A robot's wrist arm is a cast trough, 90 mm wide, in which motor leads coil as the wrist bends. Its open side needs a cover, 400 a year. Measured from the bend axis, where the arm ends in a 45 mm radius, the 6 mm wide rim is flat to 28 mm, sinks by 20 mm up to 70, and is flat again until the casting rises at 138. M3 threads lie at 14 mm along and ±37 across, at 39 mm on the opposite side of the axis in the middle, and at 122 mm along and ±37 across. A 36 mm torch cable passes with its centre 27 mm from the upper flat, so nothing may stand far out. The cover also holds a rubber grommet in its open slot in the rim, 98 mm along. Spatter is common.

With the torch cable's surface only 9 mm from the rim, the cover has to follow the step closely. It is 1.5 mm DC01, laser-cut and stepped on the brake, then tumbled and painted. That leaves 7.5 mm to the cable, less the low heads of button screws.

The outline repeats the arm's 45 mm radius and 90 mm width. Two opposite bends of 25.5° (20 down over 42), with 4 mm inside radius, make the step. The plate ends about 130 mm from the axis, before the casting rises, and so closes the mouth of the grommet's slot.

Three holes near the axis are 3.4 mm and locate the cover. The two beyond the bends are 4.0 mm, because errors of both bends add up there. The step shortens the blank by 4.4 mm, so both holes are cut 126.4 mm from the axis in the flat and fold to their threads at 122 mm. That keeps the 0.5 mm play round the screw for the bends: with the holes only 0.4 mm farther out, less than 0.1 mm of it would be left if the bends come out long.

The part in CadQuery (millimetres):

```python
"""Wrist cover."""

from math import atan2, cos, hypot, sin
import cadquery as cq

CLEAR = {3: 3.4, 4: 4.5, 5: 5.5, 6: 6.6, 8: 9, 10: 11, 12: 13.5, 16: 18}
WRIST_R = 45
WRIST_SCREWS = [(-14, 37), (-14, -37), (39, 0)], [(-122, 37), (-122, -37)]

WRIST_COVER_T, WRIST_COVER_BEND = 1.5, atan2(20, 42)
WRIST_COVER_SLOPE = hypot(20, 42)
BLANK_END = -134.8
BEND_X = -28.1  # bend line nearest the round end, on the flat blank
BEND_R = 4
K_FACTOR = 0.43

inner, outer = BEND_R, BEND_R + WRIST_COVER_T
allowance = WRIST_COVER_BEND * (BEND_R + K_FACTOR * WRIST_COVER_T)
s, c = sin(WRIST_COVER_BEND), cos(WRIST_COVER_BEND)
straight = WRIST_COVER_SLOPE - allowance

# where the step starts and ends, and the end of the folded sheet
step_start = BEND_X + allowance / 2
step_end = step_start - (inner + outer) * s - straight * c
end = step_end + BLANK_END - (BEND_X - WRIST_COVER_SLOPE - allowance / 2)

# the stepped sheet, seen from the side and longer and wider than the cover
stepped = (
    cq.Workplane("XZ")
    .moveTo(WRIST_R + 5, WRIST_COVER_T)
    .lineTo(step_start, WRIST_COVER_T)
    .tangentArcPoint((-outer * s, -outer * (1 - c)))
    .line(-straight * c, -straight * s)
    .tangentArcPoint((-inner * s, -inner * (1 - c)))
    .hLineTo(end - 5)
    .vLine(-WRIST_COVER_T)
    .hLineTo(step_end)
    .tangentArcPoint((outer * s, outer * (1 - c)))
    .line(straight * c, straight * s)
    .tangentArcPoint((inner * s, inner * (1 - c)))
    .hLineTo(WRIST_R + 5)
    .close()
    .extrude(WRIST_R + 5, both=True)
)

# its outline from above
outline = (
    cq.Workplane("XY")
    .moveTo(0, -WRIST_R)
    .threePointArc((WRIST_R, 0), (0, WRIST_R))
    .lineTo(end, WRIST_R)
    .lineTo(end, -WRIST_R)
    .close()
    .extrude(30, both=True)
    .edges("|Z and <X")
    .fillet(2)
)

round_end_holes = (
    cq.Workplane("XY")
    .pushPoints(WRIST_SCREWS[0])
    .circle(CLEAR[3] / 2)
    .extrude(30, both=True)
)
far_end_holes = (
    cq.Workplane("XY")
    # the step shortens the blank by 4.4
    .pushPoints([(end + x - 4.4 - BLANK_END, y) for x, y in WRIST_SCREWS[1]])
    .circle((CLEAR[3] + 0.6) / 2)
    .extrude(30, both=True)
)

result = stepped.intersect(outline).cut(round_end_holes).cut(far_end_holes)
```
